This lid closes a vessel of nitrogen at 0.1 bar. A silica tube stands on it, and a micron gauge hangs from it. Datum: the tube's foot on the vessel's axis, z up, in mm.

- Tube: foot 20 × 3, bore 12. A cap threaded M24×1.5 presses it down.
- Two 8 mm bars below, at x ±44, y 0, carry the gauge. The lid's own growth in height must not shift gauge against tube.
- Two 10 mm stays at (34, 34) and (−34, −34) pull with 64 N each. Bars and stays have M4 threads.
- Vessel wall: bore 128, widened to 129 above z 7, top at z 16; M4 screws at 245° and 295°, z 12.
- Deck above at z 20, not to be touched. Three 10 mm spacers on a 108 circle, at 90°, 210° and 330°, reach down to z 15, with M5 screws; a 46 mm centring ring reaches down to z 14. Inside that ring, a 34 × 2 O-ring seals on the lid at z 14.
- A thermocouple's foot, 4.8 wide, passes under the tube's foot to y 10. Its socket is held under the lid by two M2 screws at (±7, 11).
- 40 a year.

What matters most is that tube and bars start from the same height. Their seats both lie 4 mm above the underside, so when the lid grows, they move together and the gauge sees nothing.

The lid is turned from a slice of 6061-T6 bar and drilled from both sides. It is 20 mm thick, which leaves 4 mm of air under the deck. The spacers stand in pockets 1 mm deep, and the centring ring in a recess of 2 mm.

A 127.9 mm spigot enters the wall. Its groove takes a 2 mm O-ring cord and presses it to 1.6 mm. The groove lies below the widened bore, so the ring seals on the narrow part, away from the screw holes.

Bars fit in 8.02 mm seats, because they locate; stays have 0.2 mm of play, because they only pull. The screws of both come from above, in 10 mm counterbores with room for sealing washers. A 5 mm slot lets the thermocouple's foot through.

The part in CadQuery (millimetres):

```python
"""Head lid. The one seat of holder and measuring train. z = 0 is its underside."""

import math
import cadquery as cq

PITCH = {2: 0.4, 2.5: 0.45, 3: 0.5, 4: 0.7, 5: 0.8, 6: 1, 8: 1.25}  # ISO metric coarse
CLEAR = {2: 2.4, 2.5: 2.9, 3: 3.4, 4: 4.5, 5: 5.5, 6: 6.6}  # ISO 273 medium
DECK_Z = 342
CORD_PRESSED, CORD_GROOVE = 1.6, 2.8  # O-rings of 2 mm cord
HEAD_SLIDE_D = 128
HEAD_RELIEF = 1
HEAD_SPIGOT = 12
LID_Z = 318
STAY_D = 10
STAY_SUNK = 2
STAYS = [(34, 34), (-34, -34)]
LID_RECESS_Z = 336
HEAD_GAP = 4
PILOT_D = 46
HEAD_SPACER = (10, 5)
LID_TOP = DECK_Z - HEAD_GAP
LID_SEAL_Z = LID_Z + 5.5
SLEEVE_SCREW_Z = LID_TOP - 4
HEAD_CAN_ANGLES = (245, 295)
LID_PCD, LID_ANGLES = 108, (90, 210, 330)
HOLDER_D = 14
HOLDER_Z = (322, 542)
CAP_THREAD = 24
HOLDER_BORE = 12
COUPLE_FOOT_Y = 7.5
COUPLE_NOTCH = 5
COUPLE_SOCKET_SCREWS = [(-7, 11), (7, 11)]
BAR_D = 8
BARS = [(-44, 0), (44, 0)]
BAR_SUNK = 4
EDGE = 0.5


def polar(r, angle):
    return r * math.cos(math.radians(angle)), r * math.sin(math.radians(angle))


def circle(d, angles):
    return [polar(d / 2, a) for a in angles]


def tap(m, deep):
    """Blind thread down from the origin, with three pitches of tapping hole below it, ending in the point of a 140 degree drill."""
    r, end = (m - PITCH[m]) / 2, deep + 3 * PITCH[m]
    return (
        cq.Workplane("XZ")
        .polyline([
            (0, 0), (m / 2, 0), (m / 2, -deep), (r, -deep), (r, -end),
            (0, -end - r * math.tan(math.radians(20))),
        ])
        .close()
        .revolve(360, (0, 0, 0), (0, 1, 0))
    )


top, recess, seat = LID_TOP - LID_Z, LID_RECESS_Z - LID_Z, HOLDER_Z[0] - LID_Z
spigot, rim = (HEAD_SLIDE_D - 0.1) / 2, (HEAD_SLIDE_D + HEAD_RELIEF - 0.1) / 2
groove = HEAD_SLIDE_D / 2 - CORD_PRESSED
groove_low = LID_SEAL_Z - LID_Z - CORD_GROOVE / 2
groove_high = groove_low + CORD_GROOVE
bore, pilot, cap = HOLDER_BORE / 2, PILOT_D / 2, CAP_THREAD / 2
undercut, pocket = cap + 0.3, HOLDER_D / 2 + 3.2

part = (
    cq.Workplane("XZ")
    .polyline([
        (bore, 0), (spigot - 1, 0), (spigot, 1),
        (spigot, groove_low), (groove, groove_low), (groove, groove_high), (spigot, groove_high),
        (spigot, HEAD_SPIGOT - 0.5), (rim, HEAD_SPIGOT),
        (rim, top - EDGE), (rim - EDGE, top),
        (pilot + EDGE, top), (pilot, top - EDGE), (pilot, recess),
        (cap + EDGE, recess), (cap, recess - EDGE), (cap, seat + 7.5),
        (undercut, seat + 7.5), (undercut, seat + 4),
        (pocket + EDGE, seat + 4), (pocket, seat + 4 - EDGE), (pocket, seat), (bore, seat),
    ])
    .close()
    .revolve(360, (0, 0, 0), (0, 1, 0))
)

# for the thermocouple's foot
part = part.cut(
    cq.Workplane("XY")
    .center(0, COUPLE_FOOT_Y / 2)
    .slot2D(COUPLE_FOOT_Y + COUPLE_NOTCH, COUPLE_NOTCH, 90)
    .extrude(seat)
)
for x, y in COUPLE_SOCKET_SCREWS:
    part = part.cut(tap(2, 5).rotate((0, 0, 0), (1, 0, 0), 180).translate((x, y, 0)))

part = part.cut(
    cq.Workplane("XY", origin=(0, 0, top))
    .pushPoints(circle(LID_PCD, LID_ANGLES))
    .circle(HEAD_SPACER[0] / 2 + 0.1)
    .extrude(-(HEAD_SPACER[1] - HEAD_GAP))
)
for x, y in circle(LID_PCD, LID_ANGLES):
    part = part.cut(tap(5, 11).translate((x, y, top)))

part = (
    part.faces(">Z")
    .workplane(origin=(0, 0, top))
    .pushPoints(BARS + STAYS)
    .cboreHole(CLEAR[4], 10, 6)
)
bar_r = BAR_D / 2 + 0.01
part = part.cut(cq.Workplane("XY").pushPoints(BARS).circle(bar_r).extrude(BAR_SUNK))
part = (
    part.faces("<Z")
    .edges("%CIRCLE")
    .filter(lambda e: abs(e.radius() - bar_r) < 1e-3)
    .chamfer(0.5)
)
part = part.cut(cq.Workplane("XY").pushPoints(STAYS).circle(STAY_D / 2 + 0.1).extrude(STAY_SUNK))

for angle in HEAD_CAN_ANGLES:
    part = part.cut(
        tap(4, 8)
        .rotate((0, 0, 0), (0, 1, 0), 90)
        .translate((rim, 0, SLEEVE_SCREW_Z - LID_Z))
        .rotate((0, 0, 0), (0, 0, 1), angle)
    )

result = part
```
